An open underwater frame needs nine identical members a year to carry its instruments between two side rails whose inner faces stand 700 mm apart. Measured from the middle, an instrument may hang beneath on two M8 bolts at 60 mm to each side, and bottles or boxes may stand on top on M8 bolts at 181 and 283 mm to each side, with feet 40 mm long fore and aft; one of the bottles is also located by a 6 mm dowel at 232 mm to starboard. The worst member carries 13 kg at its middle, multiplied by 3.5 when the crane snatches, and it lives in sea water beside rails of welded aluminium 6061.

The snatch makes 13 kg into about 446 N, shared by the two inner bolts. If the ends only rested on the rails, the bending moment there would be 223 N x 290 mm = 65 N·m.

A flat bar of 40 x 10 mm, less a 9 mm bolt hole, has a section modulus of 517 mm³, so it sees 125 MPa against a yield of about 240. Welded ends lower that. The 40 mm width matches the instruments' feet.

I choose 6061-T6 because it welds to the rails without a second metal in the sea. The bar is sawn to 700 mm from stock. All nine get the whole hole pattern, so one drilling pattern serves them all. The holes are drilled after welding, because the weld would pull them out of line. The dowel hole is a close 6 mm; the bolts have 9 mm holes and locate nothing.

The part in FreeCAD (millimetres):

```python
"""Cross bearer."""

import FreeCAD as App
import Part
from FreeCAD import Vector

HALF = 360
PLATE = 10
INNER = HALF - PLATE
BEARER_W = 40
SENSOR_BOLT_X = 60
BOTTLE_X = 232
SADDLE_BOLT = 51
DOWEL_D = 6
CLEAR = {3: 3.4, 4: 4.5, 5: 5.5, 6: 6.6, 8: 9, 10: 11, 12: 13.5, 16: 17.5}
SIDES = (1, -1)
BEARER_HOLES = [(CLEAR[8], [(s * x, 0) for s in SIDES for x in (SENSOR_BOLT_X, BOTTLE_X - SADDLE_BOLT, BOTTLE_X + SADDLE_BOLT)]), (DOWEL_D, [(-BOTTLE_X, 0)])]
thickness = PLATE
holes = BEARER_HOLES

piece = Part.makeBox(2 * INNER, BEARER_W, thickness, Vector(-INNER, -BEARER_W / 2, 0))
for d, places in holes:
    for x, y in places:
        piece = piece.cut(Part.makeCylinder(d / 2, thickness + 2, Vector(x, y, -1)))

result = piece
Part.show(result)
```
